This shaft carries the rotor of a drone's lifting motor, which turns at up to 4,600 rpm and pulls upward with at most 37 N. From the motor's mounting face, two 6 by 15 by 5 bearings start at heights 1 and 16 mm, pressed by their outer rings only; a wave washer with a 6.2 mm bore, from 21 to 21.5 between the upper bearing and the bell, preloads them; the rotor's bell has a 6 mm bore from 21.5 to 29.5 and a 7.5 mm counterbore to 31; above it sit a propeller yoke with a 4 mm centring bore from 31 to 35 and a cover plate with a 4.4 mm hole from 41 to 43.5. An M3 screw and a 7 mm washer retain it below the lower bearing, the propeller's torque goes straight into the bell, rain reaches it, and 800 are needed a year.

Since the bell takes the torque, the shaft only centres and holds. It is turned from 303 stainless, which cuts well and stands rain once passivated.

Fits set the diameters. Through the bearings it is 5.992 mm, a sliding fit, because the inner rings must move for their preload. In the bell it grows to 6.03 mm and is pressed.

Lift doesn't depend on that press. A 7 mm head lies on the ledge in the bell's counterbore, so the bell pushes the head up and the washer at the lower end catches the bearing's inner ring. The shaft ends at height 1, level with that bearing, and the washer seats on it; an M3 thread 7 mm deep takes the screw.

Above the head it steps down to 3.96 mm, centres the yoke and ends at 43.5, flush with the cover plate.

CAD program (CadQuery, mm):

```python
"""Motor shaft."""

import cadquery as cq

BELL_TOP = 31
BELL_UNDER = 21.5
BEARING_Z = (1, 16)
SHAFT_D, SHAFT_PILOT_D, SHAFT_HEAD_D, SHAFT_TAP = 6, 4, 7, 7
SHAFT_END = BEARING_Z[0]
YOKE_T = 4
HUB_GAP = 6
HUB_PLATE_T = 2.5


def shaft_outside():
    """6 g6, a sliding fit in the bearings, and 0.03 tight in the bell."""
    r, tight, pilot, head, end = SHAFT_D / 2 - 0.004, SHAFT_D / 2 + 0.015, SHAFT_PILOT_D / 2 - 0.02, SHAFT_HEAD_D / 2, SHAFT_END
    top, seat = BELL_TOP + YOKE_T + HUB_GAP + HUB_PLATE_T, BELL_UNDER
    return [(r - 0.3, end), (r, end + 0.3), (r, seat), (tight, seat + 0.5), (tight, BELL_TOP - 1.5),
            (head, BELL_TOP - 1.5), (head, BELL_TOP - 0.2), (pilot, BELL_TOP - 0.2), (pilot, top - 0.4), (pilot - 0.4, top)]


outside = shaft_outside()
shaft = (
    cq.Workplane("XZ")
    .polyline([(0, outside[0][1]), *outside, (0, outside[-1][1])])
    .close()
    .revolve(360, (0, 0), (0, 1))
    .faces("<Z")
    .workplane(origin=(0, 0, SHAFT_END))
    .hole(3, SHAFT_TAP)              # for the retaining screw
)

result = shaft
```
